- Glowing signal bar round a robot's front corner, seen from the front and the side. The left and right corners are mirror images.
- Datum: the point where the outer front and side faces would meet; u backward, v inward.
- It shows through a window in a 3 mm plastic cover, whose corner radius is 60 mm. The window is 12.4 mm high at the cover's outer face and 12.2 at its inner face, and runs from u 189 round to v 140.
- An LED strip, 10 mm wide and 265 long, sticks to its back and must not show as dots.
- A circuit board hangs under it on two M3 screws, at u 75 and 175, v 15.
- Indoor use, 5 to 40 °C. Two per robot; 2,000 a year.

The bar has one thickness everywhere and a curved outline, so it can be cut flat from 12 mm opal acrylic sheet by laser. That needs no mould, and the cut edges come out smooth where the light enters and leaves. Sheet sold as 12 mm does not always fit the window, though: extruded sheet may be 5% over, which is 12.6 mm, and cast sheet more, while the window narrows to 12.2. So extruded sheet is used and measured, and any over 12.1 mm must be milled down to 12 on one broad face before it is cut.

It is 22.5 mm deep from face to back. Over that distance the opal material blends the separate LEDs into one band. The back follows the front round the corner at a 38 mm radius, so the strip lies on it without a kink and the depth stays even.

The front stands 0.5 mm proud of the cover, which makes it visible along both faces.

The two M3 threads go right through, and the section is symmetrical about its middle. Turned over, the same piece therefore fits the other corner, and its board can still be screwed on from below.

CAD program (CadQuery, mm):

```python
"""Front light guide, as it lies in the left corner.

X runs forward, Y outward and Z up from the middle of the bar's thickness.
The brief's datum is at x = 645, y = 460, so u = 645 - x and v = 460 - y.
"""

import cadquery as cq

HEAD_X, HALF_W = 645, 460
FRONT_R = 60
LIGHT_Z, LIGHT_FRONT_X, LIGHT_END_Y, LIGHT_W = (147, 159), 456, 320, 22
LIGHT_BOARD_X = 520
LIGHT_SCREW_Y = 445
LIGHT_SCREW_PITCH = 100
STRIP_R = FRONT_R - LIGHT_W

outer_x, outer_y = HEAD_X + 0.5, HALF_W + 0.5
inner_x, inner_y = HEAD_X - LIGHT_W, HALF_W - LIGHT_W
bend_x, bend_y = inner_x - STRIP_R, inner_y - STRIP_R

result = (
    cq.Workplane("XY")
    .moveTo(outer_x, LIGHT_END_Y)
    .lineTo(outer_x, bend_y)
    .tangentArcPoint((bend_x, outer_y), relative=False)
    .lineTo(LIGHT_FRONT_X, outer_y)
    .lineTo(LIGHT_FRONT_X, inner_y)
    .lineTo(bend_x, inner_y)
    .tangentArcPoint((inner_x, bend_y), relative=False)
    .lineTo(inner_x, LIGHT_END_Y)
    .close()
    .extrude((LIGHT_Z[1] - LIGHT_Z[0]) / 2, both=True)
    .faces(">Z")
    .workplane(origin=(LIGHT_BOARD_X, LIGHT_SCREW_Y, 0))
    .rarray(LIGHT_SCREW_PITCH, 1, 2, 1)
    .hole(3)
)
```
